- Left half of the fork that carries a toy's wheel and gears. The fork slides on and off the toy by hand.
- Datum: the wheel's axle at mid-width; x to the right, y rearward, z up.
- The right half meets it at x -3. Pins 4 mm thick join them at (y, z) = (±14, 17.2), heads at x -7.3.
- Wheel: 32 mm across, hub 9.6 mm wide, on a 2 mm axle ending at x -9.
- Gear axles, 2 mm, end at x -7.4, at (7.5, 24.8) and (0, 17.5). The right half alone sets their centres. On the first, a worm wheel starts at x -1.3.
- On the second, a pinion of 3.8 mm radius starts at x 3.3, with 0.2 mm of room to its right; keep it off the wheel's flange at x 3.0.
- Worm: upright at x 0, y 0, 6.1 mm across; its spindle ends at z 20.2. Both come in at y -7 as the fork goes on.
- Rails on the toy: ceiling at z 31, lips at z 29.3 from x -12.2 to -14, at y ±9 to ±15. A stop at y -15 and a sprung catch at y 15.1 hold the fork's end walls between them.
- Load: 1.9 N of weight, 3 N at the rim.
- 200,000 a year.

The load is small, so a cheek 1.4 mm thick will do, in injection-moulded ABS. A hollow dish bulging to x -10.6 stiffens it round the gears.

A 4 mm pad on the cheek stands 0.2 mm from the wheel's hub and keeps the wheel central. The three axle holes are 2.05 mm, a loose fit, so the right half alone sets the gears' centres.

The pinion would drift against the wheel's flange. A finger 2.5 mm thick at its root therefore reaches right across, above the wheel, to x 3.3, where the pinion starts. A finger to x 3.1 would hold the pinion off a central wheel only; one pushed 0.2 mm over could still rub it, as its flange then stands at x 3.2, 0.1 mm too far. At x 3.3 the pinion clears that flange by 0.1 mm, and keeps its 0.2 mm of room on the right.

Along the top runs a shelf 1.5 mm thick with a 6 mm tab at each end, out to x -13.8. The tabs slide over the rails' lips with 0.2 mm of play, and a gusset braces each one. Every boss, tube and wall runs along x, so the mould opens that way without slides.

The model, in FreeCAD:

```python
"""Fork lid. The fork's left half; its bosses take the other ends of the three axles. Here z runs along the axle: the program's x, y and z are the brief's y, z and x."""

import math
import FreeCAD as App
import Part
from FreeCAD import Vector

wall, thin, rib_t = 1.5, 1.2, 1
draft = 0.6
play = 0.1  # on each side of a moulded fit
lead_in = 0.3
base_z = 48.5
pin_bore = 3.35
collar_bore = 4.15
wheel_r = 16
wheel_w = 9.6
flange_w = 6
wheel_teeth, fine_module = 80, 0.35
module = 0.5
worm_r = 2.5
worm_wheel_teeth, first_pinion_teeth, second_teeth, wheel_pinion_teeth = 20, 10, 32, 20
worm_wheel_w = 2.6
axle_l = 18
axle_seat = 2.05
second_z = wheel_r + fine_module * (wheel_teeth + wheel_pinion_teeth) / 2
first_y = worm_r + module * worm_wheel_teeth / 2
mesh_angle = math.degrees(math.acos(first_y / (module * (first_pinion_teeth + second_teeth) / 2)))
first_z = second_z + first_y * math.tan(math.radians(mesh_angle))
cheek_in, cheek_out, seam_x, fork_y, tip_r = 5.6, 7, -3, 15, 3.4
fork_pin_y, fork_pin_z, tube_d, tube_ends = 14, 33.2, 6.2, (-7.3, 7.6)
axle_boss_d = 4.6
axle_boss_x = 10.2
boss_blend = 0.6
dish_r, dish_x = 9.2, 10.6  # the lid's dish, which stiffens it
shelf_x = 11.9
tab_x = 13.8
tab_l = 6
gusset_h = 7.5
fork_top = base_z - wall
hub_pad_d = 4
hub_pad_x = wheel_w / 2 + 2 * play
gear_axle_x = -7.4
pinion_x, finger_y, finger_d = flange_w / 2 + 0.3, -2.7, 2.4


def lean(height, angle=draft):
    """How far a drafted wall leans over that height."""
    return abs(height) * math.tan(math.radians(angle))


def peg(d, h, seam_angle=90):
    """A drafted round from z = 0 that narrows upward, or downward if h is negative. Its face closes at seam_angle."""
    cone = Part.makeCone(d / 2, d / 2 - lean(h), abs(h), Vector(0, 0, 0), Vector(0, 0, math.copysign(1, h)))
    return cone.rotated(Vector(0, 0, 0), Vector(0, 0, 1), seam_angle if h > 0 else seam_angle - 180)


def rectangle(width, height, centre):
    """A rectangular wire, parallel to the XY plane."""
    a, b = width / 2, height / 2
    corners = [(-a, -b), (a, -b), (a, b), (-a, b), (-a, -b)]
    return Part.makePolygon([centre + Vector(x, y, 0) for x, y in corners])


def block(width, height, centre, h):
    """A drafted block on a rectangle, that narrows upward, or downward if h is negative."""
    inset = 2 * lean(h)
    end = rectangle(width - inset, height - inset, centre + Vector(0, 0, h))
    return Part.makeLoft([rectangle(width, height, centre), end], True, True)


def turned(*points):
    """The solid of a half section (r, z), turned about z."""
    section = Part.makePolygon([Vector(r, 0, z) for r, z in points + points[:1]])
    return Part.Face(section).revolve(Vector(0, 0, 0), Vector(0, 0, 1), 360)


def bore(d, mouth, end, drafted=False):
    """A core pin's hole from z = mouth to z = end, with a lead-in at its mouth. Drafted, it is d at its end."""
    r, step = d / 2, math.copysign(lead_in, end - mouth)
    wide = r + drafted * lean(end - mouth)
    return turned((0, mouth), (wide + lead_in, mouth), (wide, mouth + step), (r, end), (0, end))


def edges_at(shape, z):
    """The edges that lie at that height."""
    return [e for e in shape.Edges if all(abs(v.Z - z) < 1e-4 for v in e.Vertexes)]


def toward(start, target, distance):
    """The point at that distance from start, in the direction of target."""
    return start + (target - start).normalize() * distance


fork_pins = [(s * fork_pin_y, fork_pin_z - wheel_r) for s in (-1, 1)]
gear_axles = [(first_y, first_z - wheel_r), (0, second_z - wheel_r)]


def gear_chamber(radius, inset, z):
    """The outline round both gears at height z: two circles, with their inner corners rounded."""
    small, big = [Vector(x, y, z) for x, y in gear_axles]
    small_r, big_r, corner_r = 5.2 - inset, radius - inset, 1 + inset
    # The centres of the corner arcs
    distance = (small - big).Length
    along = (small - big).normalize()
    across = Vector(-along.y, along.x, 0)
    a = ((big_r + corner_r) ** 2 - (small_r + corner_r) ** 2 + distance ** 2) / (2 * distance)
    b = math.sqrt((big_r + corner_r) ** 2 - a ** 2)
    corners = [big + along * a + across * (s * b) for s in (1, -1)]
    on_big = [toward(big, c, big_r) for c in corners]
    on_small = [toward(small, c, small_r) for c in corners]
    middles = [toward(c, (p + q) * 0.5, corner_r) for c, p, q in zip(corners, on_big, on_small)]
    arcs = [
        Part.Arc(on_big[0], toward(big, small, -big_r), on_big[1]),
        Part.Arc(on_big[1], middles[1], on_small[1]),
        Part.Arc(on_small[1], toward(small, big, -small_r), on_small[0]),
        Part.Arc(on_small[0], middles[0], on_big[0]),
    ]
    return Part.Wire([arc.toShape() for arc in arcs])


def fork_half(side, radius, outside):
    """What the fork's right half (side 1) and this lid (side -1) share: cheek, hollow bulge, walls, pin tubes, tabs and the wheel's boss, about the wheel's axle."""
    top, seam = fork_top - wheel_r, seam_x - side * cheek_in
    inner, outer = side * cheek_in, side * cheek_out

    (y, z), r = fork_pins[1], tube_d / 2 - 0.4
    slope = math.atan2(z, y) - math.asin((r - tip_r) / math.hypot(y, z))
    edge = [(tip_r * math.sin(slope), -tip_r * math.cos(slope)), (y + r * math.sin(slope), z - r * math.cos(slope)), (fork_y, z), (fork_y, top)]
    points = [Vector(a, b, inner) for a, b in edge + [(-a, b) for a, b in edge[::-1]]]
    tip = Part.Arc(points[-1], Vector(0, -tip_r, inner), points[0]).toShape()
    outline = Part.Wire(Part.makePolygon(points).Edges + [tip])
    cheek = Part.Face(outline).extrude(Vector(0, 0, outer - inner))

    a, b, inset = wall / 2, (top - fork_pins[0][1]) / 2, lean(seam)
    walls = []
    for s in (-1, 1):
        wedge = Part.makeWedge(-a, 0, -b, inset - b, inset - a, a, abs(seam), b, b - inset, a - inset)
        wedge = wedge.rotated(Vector(0, 0, 0), Vector(1, 0, 0), math.copysign(90, seam))
        walls.append(wedge.translated(Vector(s * (fork_y - wall / 2), top - b, inner)))

    # A shelf along the top edge, with a gusset and a tab at each end, runs in the toy's rails
    shelf = block(2 * fork_y, wall, Vector(0, top - wall / 2, outer), side * (tab_x - cheek_out))
    shelf = shelf.makeChamfer(0.5, [max(edges_at(shelf, side * tab_x), key=lambda e: e.CenterOfMass.y)])
    gap = 2 * (fork_y - tab_l)
    shelf = shelf.cut(Part.makeBox(gap, 4 * wall, 2 * wall, Vector(-gap / 2, top - 2 * wall, side * (shelf_x + wall) - wall)))
    gussets = []
    for s in (-1, 1):
        sections = []
        for x, width, height in ((cheek_out, thin, gusset_h - rib_t), (shelf_x - 0.3, thin - play, rib_t - 2 * play)):
            sections.append(rectangle(width, height, Vector(s * (fork_y - play - thin / 2), top - 0.5 - height / 2, side * x)))
        gussets.append(Part.makeLoft(sections, True, True))

    bulge = Part.makeLoft([
        gear_chamber(radius, 0, outer),
        gear_chamber(radius, lean(outside - cheek_out, 2 * draft), side * outside),
    ], True, True)
    bulge = bulge.makeFillet(0.5, edges_at(bulge, side * outside))
    half = cheek.fuse(walls + [shelf] + gussets + [bulge])
    half = half.cut(Part.makeLoft([
        gear_chamber(radius, wall, side * (outside - thin)),
        gear_chamber(radius, wall - lean(outside - thin - cheek_in, 2 * draft), inner),
    ], True, True))

    tubes = []
    for y, z in fork_pins:
        for h in (seam, tube_ends[side > 0] - inner):
            tubes.append(peg(tube_d, h).translated(Vector(y, z, inner)))

    boss_h = side * (axle_boss_x - cheek_out)
    rib_l = second_z - wheel_r - radius + 1
    boss = peg(axle_boss_d, boss_h).translated(Vector(0, 0, outer))
    boss = boss.fuse(block(2.2, rib_l, Vector(0, rib_l / 2, outer), boss_h)).removeSplitter()
    boss = boss.makeFillet(0.4, edges_at(boss, side * axle_boss_x))
    # Boss and rib blend into the cheek
    sections = []
    for inset in (0, boss_blend + play):
        r, a, b = axle_boss_d / 2 + boss_blend - inset, 1.1 + boss_blend - inset, rib_l + 0.5 - inset
        corner, z = math.sqrt(r ** 2 - a ** 2), outer + side * inset
        points = [Vector(a, corner, z), Vector(a, b, z), Vector(-a, b, z), Vector(-a, corner, z)]
        arc = Part.Arc(points[-1], Vector(0, -r, z), points[0]).toShape()
        sections.append(Part.Wire(Part.makePolygon(points).Edges + [arc]))
    boss = boss.fuse(Part.makeLoft(sections, True, True))
    half = half.fuse(tubes + [boss]).removeSplitter()

    for y, z in fork_pins:
        hole = bore(pin_bore if side > 0 else collar_bore, min(seam_x, tube_ends[side > 0]), max(seam_x, tube_ends[side > 0]), drafted=True)
        half = half.cut(hole.translated(Vector(y, z, 0)))
    half = half.fuse(peg(hub_pad_d, side * (hub_pad_x - cheek_in)).translated(Vector(0, 0, inner)))
    return half.cut(bore(axle_seat, side * hub_pad_x, side * (axle_l / 2 + 2 * play)))


floor = thin - dish_x
lid = fork_half(-1, dish_r, dish_x)
# A finger reaches over the wheel and keeps the pinion off its side, even when the wheel is pushed over
finger = peg(finger_d + play, pinion_x - floor)
lid = lid.fuse(finger.translated(Vector(finger_y, gear_axles[1][1] + 0.5, floor)))
for centre, end in zip(gear_axles, (-worm_wheel_w / 2 - 2 * play, -flange_w / 2 - 0.6)):
    lid = lid.fuse(peg(axle_boss_d, end - floor, 180).translated(Vector(*centre, floor)))
    lid = lid.cut(bore(axle_seat, end, gear_axle_x - 3 * play, drafted=True).translated(Vector(*centre, 0)))

result = lid
Part.show(result)
```
